- At the lower end of a pump's shaft, this piece clamps a magnet rotor, a collar and two bearings' inner rings against a shoulder.
- Speed: 36,000 rpm. The clamped faces pass on the motor's torque of 0.12 N m.
- Datum: the magnet rotor's end face, 30 mm outside and 16 mm bore. The shaft stands out 11 mm from it, threaded M15 x 1.
- The finished rotor is trimmed here, in the lower of two balancing planes, with small M3 grub screws. Access is from the open end only.
- The motor's fixed windings surround the first 5 mm with a bore of 32 mm. Keep 0.8 mm clear.
- It must come undone for new bearings while the shaft is held at its other end.
- Dry nitrogen at low pressure; no coating that flakes.
- Yearly need: 400.

The job combines a nut and a balancing ring in a narrow space. I turn it from stainless 304, which needs no plating and, being non-magnetic, does not draw off the magnet rotor's field.

The outside is 30 mm, the same as the magnet rotor, and leaves 1 mm to the windings. The height is 10 mm, so the M15 x 1 thread is used along its whole length and the shaft still shows 1 mm.

Flats for a spanner would cost room and balance. Instead, two plain 3 mm holes opposite each other take a pin spanner from the open end. Six M3 threads on the same 11.3 mm radius take the grub screws. That radius lies midway between thread and rim, with about 2.2 mm of metal on either side.

Taken as a thin ring at the rim, the nut sees about 7,900 x 56.5² = 25 MPa from spinning. Even three times that at the holes is well below the steel's yield of about 205 MPa.

The model, in OpenSCAD:

```openscad
/* Shaft nut. */

$fn = 96;

BREAK = 0.3;
MAGNET_R = 15;
NUT_D = 15;
NUT_H = 10;

HOLE_D = 3;
HOLE_R = 11.3;  // pitch radius of the taps and spanner holes
eps = 0.01;

// A ring with its square corners broken.
module ring(outer, inner, h) {
    rotate_extrude()
        polygon([
            [outer - BREAK, 0], [outer, BREAK],
            [outer, h - BREAK], [outer - BREAK, h],
            [inner + BREAK, h], [inner, h - BREAK],
            [inner, BREAK], [inner + BREAK, 0]
        ]);
}

module drill(n, start = 0) {
    for (k = [0 : n - 1])
        rotate([0, 0, start + 360 * k / n])
            translate([HOLE_R, 0, -eps])
                cylinder(d = HOLE_D, h = NUT_H + 2 * eps);
}

difference() {
    ring(MAGNET_R, NUT_D / 2, NUT_H);
    drill(6);      // M3 taps, the lower balancing plane
    drill(2, 30);  // spanner holes
}
```
